- Closes the aft end of a horizontal aluminium barrel and takes the thrust of the spring inside.
- Barrel: 50 mm outside, 44 mm bore. Datum: its axis.
- Spring: 40 mm outside, pushing with up to 1,510 N when the boat's intake hits a stump.
- The frame's flat side is 33 mm inboard of the axis. It offers two aluminium rail faces: one from 23 mm above the axis to 7 below, the other from 42 to 72 below.
- A float's deck lies 72 mm below the axis.
- Spray gets into the barrel and must not stay there.
- Yearly need: 60.

The spring pushes 33 mm away from the frame, which makes 50 N·m. The cap therefore reaches both rails instead of hanging on the barrel alone. Its back edge meets 30 mm of the upper rail and 25 mm of the lower. If those 55 mm took the whole moment, 8 mm plate would see 85 MPa, under the 115 or so allowed beside a weld in 6061. The barrel and its other bracket share the load.

It is a flat laser-cut plate, welded in place. The outline stands 8 mm proud of the barrel for the weld, has 25 mm outboard corners, and tapers down to the lower rail.

A 10 mm drain hole sits 17 mm below the axis. Its lowest point is level with the bottom of the bore, so water runs out, while most of the spring's end coil still bears on solid plate.

The part in build123d (millimetres):

```python
"""Barrel cap."""

import math
from build123d import *

FRAME_TUBE = (30, 30, 3)
TUBE = FRAME_TUBE[0]
PLATE = 8
DECK_Z = -50
LOWER_Z = DECK_Z + TUBE / 2
RAIL_Y = 485
RAIL_OUT = RAIL_Y + TUBE / 2
ACTUATOR_Y = 533
ACTUATOR_Z = 22
BARREL_D = 50
BARREL_BORE = 44
BARREL_LAND = 8
BARREL_DRAIN = 10


def tan(degrees):
    return math.tan(math.radians(degrees))


def holes(points, d):
    with BuildSketch() as sketch:
        with Locations(*points):
            Circle(d / 2)
    return sketch.sketch


def plate(outline, *cutouts, thickness=PLATE):
    with BuildPart() as piece:
        with BuildSketch():
            add(outline)
            for cutout in cutouts:
                add(cutout, mode=Mode.SUBTRACT)
        extrude(amount=thickness)
    return piece.part


def barrel_bracket():
    """About the barrel's axis, with x outboard; its back is welded to both rails."""
    back, side, low = RAIL_OUT - ACTUATOR_Y, BARREL_D / 2 + BARREL_LAND, LOWER_Z - TUBE / 3 - ACTUATOR_Z
    with BuildSketch() as outline:
        Polygon((back, low), (back + PLATE, low), (side, -side * tan(30)), (side, side), (back, side), align=None)
        fillet(outline.vertices().group_by(Axis.X)[-1], BARREL_D / 2)
    return outline.sketch


result = plate(barrel_bracket(), holes([(0, (BARREL_DRAIN - BARREL_BORE) / 2)], BARREL_DRAIN))
```
